- Live terminals stand on the end of a split furnace at 208 V. Each half needs its own guard against touch, and must still lift off alone: two a machine, 50 a year.
- Datum: the earthed steel end face, and the axis of the 76.1 mm hot tube that leaves it at right angles. The furnace splits level with this axis.
- Each half has two connectors, 14 mm wide and 18 mm high. Their middles are 61 mm to each side of the axis and 25 mm from the split; they reach 20.5 mm out from the face.
- Leads of 2.5 mm² run outward, then down, the upper ones past the lower connectors. Air must pass too.
- Tapping screws of 4.8 mm can enter the face 103 mm to each side and 50 mm from the split.
- Two screws that hold the furnace's lining have their heads on the face, 70 mm to each side and 98 mm from the split; they stand out 3.8 mm.
- The tube slides lengthwise by up to 13 mm as it heats, outward from the face, and takes its heating tape along.
- A heating tape on the tube begins 53 mm from the face.

I made the guard a shallow channel that bridges both connectors, laser cut and folded from 1.5 mm 304. It needs no paint near the hot tube, and its feet sit on the earthed end face.

- **Depth:** 44 mm inside. That leaves 23.5 mm in front of the connectors for the leads to turn, and the outside, at 45.5 mm, stays clear of the heating tape.
- **Width:** 176 mm inside, so each connector has 20 mm to the side wall, where the upper leads pass.
- **Height:** 99 mm, from 1 mm off the split. Two guards thus leave a 2 mm gap, and either half lifts without catching the other. The far edge lies 66 mm beyond the connectors. The edge at the split is open for leads and air.
- **Flap:** the front wall folds in across the far edge. Left open, that edge is a mouth of 176 × 44 mm, and an 80 mm finger reaches the live connectors 66 mm inside. The flap ends 5 mm from the end face, 1.2 mm clear of the lining screws' heads. Its widest opening, where a slot meets this gap, passes an 8.2 mm ball, so a 12 mm finger stays out. The side walls end 3 mm short of the flap's outer face, which leaves the corners free to fold.
- **Slots and holes:** four slots, 8 mm wide, lie 61 and 78 mm to each side of the axis. They are open toward the end face, so the guard slides on over wired leads. They are 34.5 mm long, as the leads hang 37.5 mm out from the face, and deburred, so they don't cut the insulation. With the slots and the gap, 27 holes of 8 mm leave 3300 mm² for air, 43% of the open mouth. I ask the wiring's designer to lead the lower pair straight down, like the upper one, to 18 mm beyond the flap before the leads gather.
- **Tube:** a half-round cut-out of 84.1 mm leaves 4 mm all round, so the tube can slide.
- **Feet:** 25 mm wide, each with one 5.5 mm hole for a screw.

CAD program (CadQuery, mm):

```python
"""Tail guard. A hood over the live tails, open at the split; its feet lie on x = 0.
A flap closes the far edge against fingers, with slots for the leads and holes for air."""

import cadquery as cq

SHEET = 1.5
BEND_R = 1.5
GAP = 2
PYRO_D = 76.1
GUARD_SCREW_AT = (103, -50)
TAIL_GUARD_W, TAIL_GUARD_H, TAIL_GUARD_OUT, TAIL_GUARD_FOOT = 176, 100, 44, 25
FLAP_GAP, FLAP_HOLE, FLAP_PITCH, LEAD_SLOTS = 5, 8, 11, (61, 78)  # the gap clears the lining screws' heads
CLEAR = {3: 3.4, 4: 4.5, 5: 5.5, 6: 6.6, 8: 9, 12: 13}


def pair(x, y=0):
    return [(-x, y), (x, y)]


def upright_at(corners):
    """Picks the upright edges at the corners (x, y) and at their mirror images (x, -y)."""
    return lambda e: any(
        abs(e.Center().x - x) < 0.01 and abs(abs(e.Center().y) - y) < 0.01 for x, y in corners
    )


side, foot = TAIL_GUARD_W / 2, TAIL_GUARD_W / 2 + TAIL_GUARD_FOOT
near = [(0, -foot), (0, -side), (-TAIL_GUARD_OUT, -side), (-TAIL_GUARD_OUT, side), (0, side), (0, foot)]
far = [
    (-SHEET, foot),
    (-SHEET, side + SHEET),
    (-TAIL_GUARD_OUT - SHEET, side + SHEET),
    (-TAIL_GUARD_OUT - SHEET, -side - SHEET),
    (-SHEET, -side - SHEET),
    (-SHEET, -foot),
]

# The centre of the flap's bend; the walls end level with it
bend_x, bend_z = BEND_R - TAIL_GUARD_OUT, BEND_R + SHEET - TAIL_GUARD_H

guard = (
    cq.Workplane("XY", origin=(0, 0, bend_z))
    .polyline(near + far)
    .close()
    .extrude(-GAP / 2 - bend_z)
)
guard = (
    guard.edges("|Z")
    .filter(upright_at([(-TAIL_GUARD_OUT, side), (-SHEET, side + SHEET)]))
    .fillet(BEND_R)
)
guard = (
    guard.edges("|Z")
    .filter(upright_at([(0, side), (-TAIL_GUARD_OUT - SHEET, side + SHEET)]))
    .fillet(BEND_R + SHEET)
)

guard = guard.cut(cq.Workplane("YZ").circle((PYRO_D + 8) / 2).extrude(-(TAIL_GUARD_OUT + SHEET)))
guard = guard.cut(
    cq.Workplane("YZ").pushPoints(pair(*GUARD_SCREW_AT)).circle(CLEAR[5] / 2).extrude(-SHEET)
)

def on_bend(radius):
    """Halfway round the flap's bend."""
    return (bend_x - radius * 0.5**0.5, bend_z - radius * 0.5**0.5)


flap = (
    cq.Workplane("XZ")
    .moveTo(-TAIL_GUARD_OUT, bend_z)
    .threePointArc(on_bend(BEND_R), (bend_x, SHEET - TAIL_GUARD_H))
    .lineTo(-FLAP_GAP, SHEET - TAIL_GUARD_H)
    .lineTo(-FLAP_GAP, -TAIL_GUARD_H)
    .lineTo(bend_x, -TAIL_GUARD_H)
    .threePointArc(on_bend(BEND_R + SHEET), (-TAIL_GUARD_OUT - SHEET, bend_z))
    .close()
    .extrude(side - GAP, both=True)
)
slot_end = bend_x + 2 * SHEET  # the slots are deburred, so they don't cut the leads
flap = flap.cut(
    cq.Workplane("XY", origin=(0, 0, -TAIL_GUARD_H))
    .pushPoints([(slot_end / 2, hand * y) for y in LEAD_SLOTS for hand in (-1, 1)])
    .slot2D(-slot_end, FLAP_HOLE)
    .extrude(SHEET)
)
flap = flap.cut(
    cq.Workplane("XY", origin=((slot_end - FLAP_GAP) / 2, 0, -TAIL_GUARD_H))
    .rarray(FLAP_PITCH, FLAP_PITCH, 3, 9)
    .circle(FLAP_HOLE / 2)
    .extrude(SHEET)
)
guard = guard.union(flap)

result = guard
```
